- One of two clips that hold an instrument in a sheet-metal door by drawing its case rearwards, so that its front flange stays tight.
- Datum: the door's inner face; distances run rearwards.
- Case: a side wall 1.2 thick at right angles to the door, with a T-shaped slot. The slot is 10.6 wide from 6.8 to 8.1, then 8.4 wide to 8.8. Inside the case, the edge of a circuit board faces the slot, 2.7 in from the wall's outer face.
- Free room beside the case: 25 out from the wall and 90 along it. The door's surface there is flat and painted.
- Pull: at least 30 N each, kept up for years.
- Fitted and removed by hand from inside, without tools and without loose parts.
- Dry air, up to about 60 °C.
- 2,000 a year, two per instrument.

A bow spring needs only the door to push on and the slot to pull. The strip is 12 mm wide and 0.61 mm thick, with feet 60 mm apart and a 14 mm crown between them, 8.8 mm high when fitted.

As a beam on its feet its rate is 48 × 193,000 × 0.227 / 60³ = 9.7 N/mm. It is formed 3.6 mm higher than it sits, which gives 35 N.

A tongue with an 8 mm neck and a 10 mm head stands 2.5 mm out from the crown, which leaves 0.2 mm to the circuit board. Pressed 0.8 mm towards the door, the head passes the wide part of the slot. Let go, it springs back behind the narrow part and locks. Pressing raises the force to 43 N and the stress at the crown to about 860 MPa, so the strip must be spring-hard stainless 301.

It is laser cut, bowed with 2.5 mm bends and tumbled to take off sharp edges.

The model, in OpenSCAD:

```openscad
// Panel clip. A bow spring: its feet stand on the cover, and its tongue draws the case's side wall back with 35 N.
// Pressed 0.8 further, the tongue's head passes the wide part of its slot; it springs back and locks behind the narrow part.
// Drawn as fitted; it is formed 3.6 higher.

$fn = 96;
eps = 0.01;

SHEET = 1.21;
// panel clips
CLIP_W = 12;
CLIP_T = 0.61;
CLIP_R = 2.5;
CLIP_SPAN = 60;
CLIP_FOOT = 4;
CLIP_CROWN = 14;
TONGUE = [2.5, 8];
TONGUE_HEAD = [1.1, 10];
CLIP_Y = 10;

low = CLIP_T / 2;
high = CLIP_Y - SHEET - CLIP_T / 2;
knee = CLIP_SPAN / 2 - CLIP_FOOT;
slope = atan2(high - low, knee - CLIP_CROWN / 2);

// Arc round the corner p of the middle line, from heading a to heading b,
// shifted to the left of the line by side.
function bend(p, a, b, side) =
    let (
        r = CLIP_R + CLIP_T / 2,
        s = sign(b - a),
        m = (a + b) / 2,
        c = p + s * r / cos((b - a) / 2) * [-sin(m), cos(m)],
        steps = ceil($fn * abs(b - a) / 360) + 1
    )
    [for (i = [0 : steps])
        let (h = a + (b - a) * i / steps)
        c + (s * r - side) * [sin(h), -cos(h)]];

// One skin of the bent sheet, from foot to foot.
function skin(side) = concat(
    [[-CLIP_SPAN / 2, low + side]],
    bend([-knee, low], 0, slope, side),
    bend([-CLIP_CROWN / 2, high], slope, 0, side),
    bend([CLIP_CROWN / 2, high], 0, -slope, side),
    bend([knee, low], -slope, 0, side),
    [[CLIP_SPAN / 2, low + side]]
);

function reversed(v) = [for (i = [len(v) - 1 : -1 : 0]) v[i]];

module section() {
    polygon(concat(skin(-CLIP_T / 2), reversed(skin(CLIP_T / 2))));
}

module tongue() {
    translate([-eps, -TONGUE[1] / 2])
        square([TONGUE[0] + eps, TONGUE[1]]);
    translate([TONGUE[0] - TONGUE_HEAD[0], -TONGUE_HEAD[1] / 2])
        square(TONGUE_HEAD);
}

module clip() {
    union() {
        translate([-CLIP_W, 0, 0])
            rotate([90, 0, 90])
                linear_extrude(CLIP_W)
                    section();
        translate([0, 0, high - CLIP_T / 2])
            linear_extrude(CLIP_T)
                tongue();
    }
}

clip();
```
